Rain must not get into the well that a fuel cap's lock dips into. This gasket closes the gap when the lever is folded down.

The well's mouth is 23 long and 26 wide, with 10 mm corners. A curb 2.2 wide runs round it. Shut, the curb's crest lies 2.0 below the lever's flat underside, to which the gasket is fixed. That flat reaches 2.9 beyond the mouth all round. The lock, 18.6 across, passes through the middle, with its axis 9.8 from the mouth's end nearest the lever's pivot.

The lever swings down at an angle and is opened at each refuelling. It must close without a noticeable extra push. Diesel drips, road spray, −40 to 70 °C. We need 30,000 a year.

A small closing force and a gap that varies ask for foam. I choose closed-cell nitrile, which takes up no water and stands diesel, with an adhesive back. It must be a low-temperature grade, still flexible at −40 °C; ordinary nitrile stiffens before that. A steel-rule die cuts it from sheet, so the shape is a plain ring.

At 3 mm thick it is squeezed by 1 mm, a third, in the 2 mm gap.

The ring is 3.2 mm wide. It starts 0.3 mm inside the mouth and ends 2.9 mm outside, so it covers the 2.2 mm curb with some to spare on both sides and still fits the lever's flat. Its inner edge just clears the lock.

The model, in CadQuery:

```python
"""Well gasket. Stuck under the lever; it shuts the lock's well against rain.

x is measured from the lever's pivot. Drawn upside down: z = 0 is the glued face, and the far face meets the curb.
"""

import cadquery as cq

WELL_X0 = 14.2
WELL_X1 = 37.2
WELL_Y = 13
GASKET_T, GASKET_W, GASKET_LAP = 3, 3.2, 0.3  # squeezed by a third on the well's curb


def well_block(room):
    return (
        cq.Workplane("XY", origin=((WELL_X0 + WELL_X1) / 2, 0, 0))
        .rect(WELL_X1 - WELL_X0 + 2 * room, 2 * (WELL_Y + room))
        .extrude(GASKET_T)
        .edges("|Z")
        .fillet(10 + room)
    )


gasket = well_block(GASKET_W - GASKET_LAP).cut(well_block(-GASKET_LAP))

result = gasket
```
